Fitters tighten this screw to 2 N m to clamp a wire in a breaker terminal. They use a cross-head or a flat screwdriver, whichever is in hand.

Heights are from the top face of a copper strap, on which the screw's tip bears. A clamp with an M5 tapped top, 2.5 mm thick, rides on the screw: its top face is at 2.6 mm when open and at 9.8 mm when fully closed. The screw turns but doesn't travel. Its head sits in a plastic well of 8.0 mm bore. At 12.0 mm the well begins to narrow to a 7.2 mm opening, which must keep the screw from falling out. The well's rim is at 14.9 mm and the head should stay below it.

It lives indoors and mustn't rust. Eight go in each breaker, so four million a year.

Four million plain screws a year means cold heading and thread rolling, in C10C steel with zinc plating.

The shank is M5 and 10 mm long, with a small chamfer at the tip. The head is 7.7 mm across: it turns freely in the 8.0 mm well but can't pass the 7.2 mm opening. Its rim ends at 11.8 mm, just under the narrowing, and the domed crown rises to 13 mm inside the opening, close to the screwdriver.

The crown has a cross recess 2 mm deep, and a slot 1 mm wide and 1.2 mm deep runs through it, so both drivers fit.

A rolled thread can't run right up to the head. A neck of 4.1 mm, 0.9 mm long, fills that space, and the clamp's top runs 0.7 mm onto it when fully closed. The neck carries torque only: 16 × 2,000 / (π × 4.1³) = 148 MPa in shear. Below the clamp the shank is in compression.

The part in FreeCAD (millimetres):

```python
"""Terminal screw. Z = 0 is the underside of the head, 10 mm above the strap's top face; the tip points down."""

from math import asin, cos, radians, sin

import FreeCAD as App
import Part
from FreeCAD import Vector

SCREW_D = 5
SCREW_L = 10
HEAD_D = 7.7
HEAD_RIM = 1.8
HEAD_H = 3
RECESS_DEPTH, SLOT_W, SLOT_DEPTH, NECK_D, NECK_L = 2, 1, 1.2, 4.1, 0.9  # the clamp runs onto the neck to close fully


def turn(point, angle):
    """A point turned round the origin."""
    c, s = cos(radians(angle)), sin(radians(angle))
    return point[0] * c - point[1] * s, point[0] * s + point[1] * c


def recess():
    """The cross recess, with a mark between each two wings."""
    wing = [(2.7, -0.55), (2.7, 0.55), (1.3, 0.55), (1.05, 0.8), (2, 2), (0.8, 1.05), (0.55, 1.3)]
    return [turn(point, 90 * k) for k in range(4) for point in wing]


# Half section in the XZ plane, with the domed top centred on the axis
outline = [(0, HEAD_H), (0, -SCREW_L), (2, -SCREW_L), (SCREW_D / 2, 0.5 - SCREW_L), (SCREW_D / 2, -NECK_L),
           (NECK_D / 2, -NECK_L), (NECK_D / 2, 0), (HEAD_D / 2, 0), (HEAD_D / 2, HEAD_RIM)]
points = [Vector(x, 0, z) for x, z in outline]
dome_h = HEAD_H - HEAD_RIM
dome_r = ((HEAD_D / 2) ** 2 + dome_h ** 2) / (2 * dome_h)
half = asin(HEAD_D / 2 / dome_r) / 2
middle = Vector(dome_r * sin(half), 0, HEAD_H - dome_r * (1 - cos(half)))
dome = Part.Arc(points[-1], middle, points[0]).toShape()
profile = Part.Face(Part.Wire(Part.makePolygon(points).Edges + [dome]))
screw = profile.revolve(Vector(0, 0, 0), Vector(0, 0, 1), 360)

corners = [Vector(x, y, HEAD_H) for x, y in recess()]
cross = Part.Face(Part.makePolygon(corners + corners[:1])).extrude(Vector(0, 0, -RECESS_DEPTH))
screw = screw.cut(cross)

# The slot runs out past the head at both ends
slot = Part.makeBox(2 * HEAD_D, SLOT_W, 2 * SLOT_DEPTH, Vector(-HEAD_D, -SLOT_W / 2, HEAD_H - SLOT_DEPTH))
screw = screw.cut(slot)

result = screw.removeSplitter()
Part.show(result)
```
